A robot's shoulder is balanced by a hydraulic cylinder that pulls. Oil under gas pressure stands on the rod's side of the piston; the other side is dry and must stay so.

Datum: the rod's shoulder, on the axis.
- Barrel: honed steel bore, 60 mm. At the end of the stroke it runs on for only 47 mm behind the shoulder.
- Rod: 36 mm, with an M24 × 2 stud 26 mm long, tightened to 250 N m with thread lock.
- Seal: polyurethane U-ring 60 × 50 × 7.3 mm.
- Guides: PTFE tape, 9.5 mm wide and 1.5 mm thick.
- Pressure normally 130 to 170 bar, 270 bar at most.
- Stroke up to 223 mm; it slides whenever the lower arm leans.
- No metal may touch the bore.
- 400 a year.

At 270 bar the oil pulls the rod with 27 × 1,810 mm² = 49 kN. The thread bears more: oil that creeps past the shoulder into the blind hole presses on the piston there too, so the whole bore counts, 27 × 2,827 mm² = 76 kN. Over about 20 mm of engaged M24 that is a mean shear of 76,000 / (π × 24 × 20) = 50 MPa. Ductile iron bar takes this easily and turns well, so no steel is needed.

The thread is blind. Behind the drill point 5.4 mm of iron remains, so oil that creeps along the thread cannot reach the dry side.

The body is 59.6 mm across, 0.2 mm clear of the bore all round. Two guide grooves with a 57 mm root stand near the ends, as far apart as the length allows, and the seal's groove lies between them. The total length is 46 mm, which keeps the rear guide in the honed bore.

Two 6.2 mm holes on a 40 mm circle in the dry face take a pin spanner for tightening.

CAD program (FreeCAD, mm):

```python
"""Piston."""

import FreeCAD as App
import Part
from FreeCAD import Vector

LEAD_IN = 0.5
BARREL_BORE = 60
ROD_THREAD = 24
ROD_PITCH = 2
PISTON_LENGTH = 46
GUIDE_GROOVE = 9.7
GUIDE_STRIP = 1.5
SEAL_GAP = 0.2
PISTON_SEAL = (50, -25, 8)
PISTON_GUIDES = tuple((BARREL_BORE - 2 * GUIDE_STRIP, z, GUIDE_GROOVE) for z in (-13, -42))
UP, DOWN = Vector(0, 0, 1), Vector(0, 0, -1)


def groove(d, root, start, width):
    at = Vector(0, 0, start)
    return Part.makeCylinder(d / 2, width, at).cut(Part.makeCylinder(root / 2, width, at))


def drill(at, way, d, depth):
    """A drilled hole, with the point that the drill leaves."""
    point = Part.makeCone(d / 2, 0, 0.3 * d, at + way * depth, way)
    return Part.makeCylinder(d / 2, depth, at, way).fuse(point)


PLUNGER = BARREL_BORE / 2 - SEAL_GAP
PISTON_HOLES = [  # blind, so that no oil passes along the thread
    drill(Vector(0, 0, 0), DOWN, ROD_THREAD - ROD_PITCH, 29 + 2.5 * ROD_PITCH),
    Part.makeCylinder(ROD_THREAD / 2, 29, Vector(0, 0, 0), DOWN),
]
SPANNER_HOLES = [drill(Vector(x, 0, -PISTON_LENGTH), UP, 6.2, 8) for x in (20, -20)]  # for a pin spanner; both ends of the rod take 250 N m

piston = Part.makeCylinder(PLUNGER, PISTON_LENGTH - 3, Vector(0, 0, 2 - PISTON_LENGTH))
piston = piston.multiFuse([
    Part.makeCone(PLUNGER - 1, PLUNGER, 2, Vector(0, 0, -PISTON_LENGTH)),
    Part.makeCone(PLUNGER, PLUNGER - LEAD_IN, 1, Vector(0, 0, -1)),
]).removeSplitter()
for sizes in (PISTON_SEAL, *PISTON_GUIDES):
    piston = piston.cut(groove(BARREL_BORE, *sizes))
for hole in PISTON_HOLES + SPANNER_HOLES:
    piston = piston.cut(hole)

result = piston.removeSplitter()
Part.show(result)
```
